A turning head carries one probe guide on its axis and a second, a steel tube of 22 mm diameter, 50.8 mm away; this piece holds the second tube near its top. The head offers a lug 12 mm wide that reaches 31 mm from the axis, from a round body of 21 mm radius, and is tapped M3 crosswise at 26.5 mm. Both guides have 32 mm noses above, and a gear of 44 mm diameter turns with the head below, which leaves 13 mm of height between them. Another holder sits 43 mm lower, and the guide's 3 kg payload, hanging straight down, loads each with up to about 35 N; where the head works on its side, at an upright tube sheet, the payload pulls crosswise at the guide's tip, 66 mm beyond the middle of this piece, and loads it with up to about 75 N; the guide must come off for cleaning, and five pieces are made a year.

The piece must fix the second guide's direction as well as its distance, so it straddles the lug as a fork. It is milled from aluminium 6061, with fork and bore in one set-up, because their relation sets the 50.8 mm. The fork's floor clears the lug's end by 0.1 mm and the screw has 0.2 mm of play either way in its hole, so the fork is pushed home against a strip of 0.1 mm shim, 6 mm wide, on the lug's end before the screw is tightened; the guide then stands at 50.8 mm.

It is 12 mm high, which leaves 1 mm above the gear. One cheek lies on the lug, the other has 0.1 mm of play. A single M3 screw through the near cheek goes into the lug's thread and draws that cheek tight, so the fork isn't bent. Its head sits in a counterbore 5 mm deep. The 35 N of a hanging payload are small for an M3 screw. The crosswise 75 N ask more: the cheek bears on the lug only as far as 2 mm beyond the screw, and the guide stands 22.3 mm beyond that edge, so they pry on the screw with 75 x 22.3 / 2 = 840 N. Tightened with 1 N m it clamps with about 1700 N, twice that, so it holds, but it must be tightened with a torque key.

The guide passes a 22.03 mm bore and is held by an M4 set screw from the side, in a 7 mm wall, so loosening one screw frees it from this piece. The body is 36 mm wide, a little more than the noses. Its outer end runs to a rounded point with a 2.1 mm eye.

The part in build123d (millimetres):

```python
"""Upper bracket. The origin is on the head's turning axis, 75 mm above the undersides of the noses; x points to the second guide."""

import math
from dataclasses import dataclass, replace
from build123d import *

PITCH = 25.4
GUIDE_SPAN = 2 * PITCH
CLEARANCE = {2: 2.4, 2.5: 2.9, 3: 3.4, 4: 4.5, 5: 5.5, 6: 6.6}
CAP_HEAD = {2: 3.8, 2.5: 4.5, 3: 5.5, 4: 7, 5: 8.5, 6: 10}
LEAD_IN = 0.5
LUG_ROOT, LUG_TIP, LUG_WIDTH, LUG_PIN_X = 21, 31, 12, 26.5
UPPER_TIER_Z, LOWER_TIER_Z, TIER_WIDTH, TIER_EYE = (-87, -75), (-130, -118), 36, (2.1, 18.5)  # the eye's size, and its place ahead of the guide
GUIDE_D = 22
UP = (0, 0, 1)
SOUTH = (0, -1, 0)
CUT = Mode.SUBTRACT


def polar(r, angle, centre=(0, 0)):
    return centre[0] + r * math.cos(math.radians(angle)), centre[1] + r * math.sin(math.radians(angle))


def disc(d, *points):
    with BuildSketch() as s:
        with Locations(*(points or [(0, 0)])):
            Circle(d / 2)
    return s.sketch


def outline(*corners):
    """A closed outline through (x, y) or (x, y, corner radius)."""
    if sum(a[0] * b[1] - b[0] * a[1] for a, b in zip(corners, corners[1:] + corners[:1])) < 0:
        corners = corners[::-1]
    with BuildSketch() as s:
        Polygon(*[c[:2] for c in corners], align=None)
        for c in corners:
            if len(c) > 2 and c[2]:
                fillet(s.vertices().sort_by_distance((c[0], c[1], 0))[0], c[2])
    return s.sketch


def pad(sketch, low, high, mode=Mode.ADD, along="Z"):
    """Extrudes a sketch; along X it is drawn in (y, z), along Y in (x, z)."""
    plane = {"Z": Plane.XY.offset(low), "X": Plane.YZ.offset(low), "Y": Plane.XZ.offset(-high)}[along]
    extrude((plane * sketch).faces(), high - low, dir=plane.z_dir, mode=mode)


def half_section(points):
    """(diameter, z) or (diameter, z, chamfer), once round the section."""
    corners = []
    for before, p, after in zip(points[-1:] + points[:-1], points, points[1:] + points[:1]):
        here = Vector(p[0] / 2, p[1])
        ends = [here + (Vector(q[0] / 2, q[1]) - here).normalized() * p[2] for q in (before, after)] if len(p) > 2 else [here]
        corners += [(v.X, v.Y) for v in ends]
    return Plane.XZ * outline(*corners)


def turn(*points, at=Location(), mode=Mode.ADD):
    revolve((at * half_section(points)).faces(), Axis(at), mode=mode)


def seat(point, way):
    """The place of a hole's mouth or a screw's head; way points out of the hole."""
    return Location(Plane(point, z_dir=way))


def seats(points, level, way=UP):
    """Seats on one face; facing along X the points are (y, z), along Y (x, z)."""
    return [seat((level, a, b) if way[0] else (a, level, b) if way[1] else (a, b, level), way) for a, b in points]


def radial(r, angle, z, centre=(0, 0)):
    return seat((*polar(r, angle, centre), z), (*polar(1, angle), 0))


def hole(places, *wall):
    """Holes whose wall runs through (diameter, depth) from each seat."""
    with BuildPart(mode=Mode.PRIVATE) as tool:
        turn((0, -wall[0][1]), *[(d, -depth) for d, depth in wall], (0, -wall[-1][1]))
    add([place * tool.part.solid() for place in places], mode=CUT)


def drill(places, d, depth, above=0):
    hole(places, (d, -above), (d, depth))


def bore(places, d, depth):
    hole(places, (d + 2 * LEAD_IN, 0), (d, LEAD_IN), (d, depth))


@dataclass(frozen=True)
class Bolts:
    """A set of stainless screws: standard, size, length, the thickness that they clamp, and their seats."""
    standard: str
    d: float
    length: float
    grip: float
    places: list

    name = property(lambda b: f"{b.standard} M{b.d:g}x{b.length:g}")

    def moved(self, *frames):
        return replace(self, places=[frame * place for frame in frames for place in self.places])


def clear(bolts, sunk=0):
    """Clearance holes, with their countersinks, or counterbores that are sunk so deep."""
    d, head = CLEARANCE[bolts.d], CAP_HEAD[bolts.d] + 1
    if bolts.standard == FLAT:
        head = 2.24 * bolts.d
        hole(bolts.places, (head, 0), (d, (head - d) / 2), (d, bolts.grip + 0.5))
    elif sunk:
        hole(bolts.places, (head, -sunk), (head, 0), (d, 0), (d, bolts.grip + 0.5))
    else:
        drill(bolts.places, d, bolts.grip + 0.5)


CAP, FLAT, GRUB = "ISO4762", "ISO10642", "ISO4026"
tier_bolts = [Bolts(CAP, 3, 16, 7, seats([(LUG_PIN_X, sum(z) / 2)], -LUG_WIDTH / 2 - 7, SOUTH)) for z in (UPPER_TIER_Z, LOWER_TIER_Z)]
tier_grubs = [Bolts(GRUB, 4, 5, 0, [radial(GUIDE_D / 2 + 5, 90, sum(z) / 2, (GUIDE_SPAN, 0))]) for z in (UPPER_TIER_Z, LOWER_TIER_Z)]


def tier(front, z, bolts, grubs):
    half, slot = TIER_WIDTH / 2, LUG_WIDTH / 2
    cheek = lambda outer, inner: [(GUIDE_SPAN, outer), (LUG_ROOT + 0.5, outer, 2), (LUG_ROOT + 0.5, inner, 2.5), (LUG_TIP + 0.1, inner, 2.2)]
    with BuildPart() as p:  # the screw draws the near cheek onto the lug
        pad(outline(*cheek(half, slot + 0.1), *cheek(-half, -slot)[::-1]) + front, *z)
        bore(seats([(GUIDE_SPAN, 0)], z[1]), GUIDE_D + 0.03, z[1] - z[0])
        clear(replace(bolts, grip=10), sunk=6)
        drill(grubs.places, 4, 6, 3)
    return p.part


half = TIER_WIDTH / 2
front = outline((GUIDE_SPAN, -half), (GUIDE_SPAN + 5, -half, 5), (GUIDE_SPAN + 23, 0, 5), (GUIDE_SPAN + 5, half, 5), (GUIDE_SPAN, half))

result = tier(front - disc(TIER_EYE[0], (GUIDE_SPAN + TIER_EYE[1], 0)), UPPER_TIER_Z, tier_bolts[0], tier_grubs[0])
```
